A motor above a water tank drives an impeller under water, and this shaft joins them. Take all heights downward from the shoulder on the motor's shaft. Below that 12 mm shoulder the motor's shaft is 10 mm thick with a 1 mm flat, and 24 mm long. The impeller's upper face must sit at 155 mm, within a few tenths, because its vanes clear the casing by 1 mm. Its hub is 12 mm high with a 10 mm D-shaped bore, flat 1 mm deep, and an M8 lock nut holds it. A plain bush with a 14.3 mm bore surrounds the shaft from 139 to 153 mm. It turns at 2,800 rpm with 0.6 N m, in water with some ethanol. 5,000 are needed yearly.

The shaft runs wet for years, so it is 316 stainless, turned from 18 mm bar. Its upper end is bored to 10.03 mm, 26 mm deep. The motor's shaft fills only 24 mm of that, so the rim always meets the shoulder and the impeller's height depends on one turned length, 155 mm.

Two M4 x 5 set screws bear on the motor's flat, 6 and 18 mm below the rim. The 4 mm wall gives them thread, and they end flush with the outside.

The lower end steps to a 14 mm journal, 20 mm long, which covers the bush with room at both ends. Below it the impeller's seat is 9.94 mm with a milled flat. The seat is 11.5 mm long, half a millimetre shorter than the hub, so the M8 nut clamps the hub and not the step. Torsion there is about 4 MPa. Bore, journal and seat must run true to each other.

CAD program (FreeCAD, mm):

```python
"""Pump shaft. Here z runs up from the impeller's upper face; the shoulder on the motor's shaft is at z = 155."""

import FreeCAD as App
import Part
from FreeCAD import Vector

WALL = 3
TANK_H = 226
BED_Z = TANK_H + WALL
PEDESTAL_H = 20
MOTOR_Z = BED_Z + PEDESTAL_H
MOTOR_SHAFT = 10
FLAT = 1
STUB_L = 60
SHAFT_D, SHAFT_BORE_L, JOURNAL_D, JOURNAL_L, HUB_H, NUT_THREAD, NUT_L, SET_SCREWS = 18, 24, 14, 20, 12, 8, 13, (6, 18)
COVER_Z = 60
IMPELLER_GAP = 2
SHAFT_Z = COVER_Z - IMPELLER_GAP
SHAFT_L = MOTOR_Z - STUB_L + SHAFT_BORE_L - SHAFT_Z


def turned(points):
    """A round body from its outline (radius, z), closed along the axis."""
    outline = [(0, points[0][1]), *points, (0, points[-1][1]), (0, points[0][1])]
    face = Part.Face(Part.makePolygon([Vector(r, 0, z) for r, z in outline]))
    return face.revolve(Vector(0, 0, 0), Vector(0, 0, 1), 360)


def spigot(z, way, d, length):
    """Outline of a male thread, from its shoulder at z."""
    return [(d / 2, z), (d / 2, z + way * (length - 0.7)), (d / 2 - 0.7, z + way * length)]


SHAFT_END = [(SHAFT_D / 2, JOURNAL_L + 1), (JOURNAL_D / 2, JOURNAL_L), (JOURNAL_D / 2, 1), (JOURNAL_D / 2 - 0.5, 0), (MOTOR_SHAFT / 2 - 0.03, 0), (MOTOR_SHAFT / 2 - 0.03, 0.5 - HUB_H),
             (NUT_THREAD / 2 - 0.9, 0.5 - HUB_H), (NUT_THREAD / 2 - 0.9, -HUB_H - 1.5), *spigot(-HUB_H - 1.5, -1, NUT_THREAD, NUT_L - 1.5)]

shaft = turned([(SHAFT_D / 2, SHAFT_L), *SHAFT_END])

# the flat that drives the impeller
shaft = shaft.cut(Part.makeBox(MOTOR_SHAFT, MOTOR_SHAFT, HUB_H - 0.5,
                               Vector(MOTOR_SHAFT / 2 - FLAT - 0.03, -MOTOR_SHAFT / 2, 0.5 - HUB_H)))

# it goes on up to the motor shaft's shoulder, which sets the impeller's gap
shaft = shaft.cut(Part.makeCylinder((MOTOR_SHAFT + 0.03) / 2, SHAFT_BORE_L + 2,
                                    Vector(0, 0, SHAFT_L - SHAFT_BORE_L - 2)))

for z in SET_SCREWS:
    shaft = shaft.cut(Part.makeCylinder(2, SHAFT_D, Vector(0, 0, SHAFT_L - z), Vector(1, 0, 0)))  # M4

result = shaft
Part.show(result)
```
